Every wheel axle of our robot runs in an outer bearing just outside the body wall. This part holds that bearing and its seal, and lines up the frame with the gear case. Four per robot, 400 a year.

Measure outward from the wall's outer face, on the axle's centreline.
- The wall has a 79 mm hole. Behind it, a frame plate from −12 to −4 and then the gear case both have a 78 mm H7 bore. The case has four M6 threads on a 92 circle.
- The axle's gear is 75 across and ends at −19. Axle, gear and this part must draw out together.
- The bearing is a 6205 (52 × 15) from 4 to 19. It alone fixes the axle endwise.
- A 30 × 47 × 7 lip seal runs on a sleeve that ends at 32, where the wheel hub begins. A rubber V-ring on the hub needs a flat face at 30, at radius 26 to 27.

Loads: 1.85 kN radial, 390 N axial either way. Slush outside, grease inside.

All faces are round about one axis, so it is turned from 6061 and anodised against slush. Spigot and bearing seat are cut in the same chucking, so gear and axle stay centred.

The 77.97 mm spigot reaches from 0 to −15: through the frame plate and 3 mm into the gear case, which lines up both. The 75 mm gear follows it out through the same bore. A groove for a 75 × 2 O-ring seals it in the plate.

The 51.99 mm seat ends at a 42 mm shoulder that takes outward thrust. A circlip groove behind the bearing takes inward thrust. The 64 mm nose leaves 6 mm of wall round the bearing, holds the seal, and ends in the V-ring's face at 30.

The flange is 110 across and 8 thick, with four 6.6 mm holes. Outside diameter 82 its face is cut back 0.8, which sets a 1 mm gasket.

The model, in CadQuery:

```python
"""Bearing housing. Its spigot lines up frame plate and gear case.

z runs outward along the axle from the robot's middle plane; the wall's outer face is at z = 166 (TUB_X)."""

import cadquery as cq

CLEAR = {3: 3.4, 4: 4.5, 5: 5.5, 6: 6.6, 8: 9}
FIT = 0.03  # comes off a shaft that slides into an H7 bore
PRESS = 0.01  # a bearing's interference: off its bore in aluminium (ISO 286 fit M6), and onto a shaft that turns under load (k6)
LEAD_IN = 0.5
RUBBER_SET = 0.8
BEARINGS = {"6205": (25, 52, 15), "6004": (20, 42, 12), "6005": (25, 47, 12), "6805": (25, 37, 7), "6803": (17, 26, 5), "698": (8, 19, 6)}
TUB_X = 166
TUB_T = 3
PLATE_T = 8
FRAME_GAP = 1
TUB_IN = TUB_X - TUB_T
PLATE_OUT = TUB_IN - FRAME_GAP
PLATE_IN = PLATE_OUT - PLATE_T
CASE_SCREW_R = 46
SPIGOT_D, SPIGOT_END, HOUSING_FLANGE_D, HOUSING_FLANGE_END, HOUSING_NOSE_D, HOUSING_END = 78, 151, 110, 174, 64, 196
BEARING_AT = 170
AXLE_SEAL = (30, 47, 7)
HOUSING_SHOULDER_D = 82


def rod(d, start, end):
    return cq.Workplane("XY", origin=(0, 0, start)).circle(d / 2).extrude(end - start)


O_RING_AT, O_RING_GROOVE = PLATE_IN + 4, (2.7, 1.5)
CIRCLIP_D = 55
CIRCLIP_T = 2
CIRCLIP_PLAY = 0.15

_, seat, wide = BEARINGS["6205"]

# spigot, shoulder, flange and nose
housing = (
    rod(SPIGOT_D - FIT, SPIGOT_END, TUB_X)
    .union(rod(HOUSING_SHOULDER_D, TUB_X, TUB_X + RUBBER_SET))
    .union(rod(HOUSING_FLANGE_D, TUB_X + RUBBER_SET, HOUSING_FLANGE_END))
    .union(rod(HOUSING_NOSE_D, HOUSING_FLANGE_END, HOUSING_END))
)

# bearing seat, lip and seal seat
housing = (
    housing
    .cut(rod(seat - PRESS, SPIGOT_END, BEARING_AT + wide))
    .cut(rod(seat - 10, BEARING_AT + wide, HOUSING_END - AXLE_SEAL[2]))
    .cut(rod(AXLE_SEAL[1], HOUSING_END - AXLE_SEAL[2], HOUSING_END))
)

# lead-ins at both ends, on the lip and on the flange's outer edge
housing = housing.faces("<Z or >Z").edges().chamfer(LEAD_IN)
housing = housing.edges("%CIRCLE").edges(cq.selectors.RadiusNthSelector(0)).chamfer(LEAD_IN)
housing = housing.edges("%CIRCLE").edges(cq.selectors.RadiusNthSelector(-1)).edges(">Z").chamfer(LEAD_IN)

# circlip and O-ring grooves
housing = housing.cut(rod(CIRCLIP_D, BEARING_AT - CIRCLIP_T - CIRCLIP_PLAY, BEARING_AT))
housing = housing.cut(
    cq.Workplane("XY", origin=(0, 0, O_RING_AT - O_RING_GROOVE[0] / 2))
    .circle(SPIGOT_D / 2)
    .circle(SPIGOT_D / 2 - O_RING_GROOVE[1])
    .extrude(O_RING_GROOVE[0])
)

# screw holes through the flange
housing = housing.cut(
    cq.Workplane("XY", origin=(0, 0, TUB_X))
    .polarArray(CASE_SCREW_R, 45, 360, 4)
    .circle(CLEAR[6] / 2)
    .extrude(HOUSING_FLANGE_END - TUB_X + 1)
)

result = housing
```
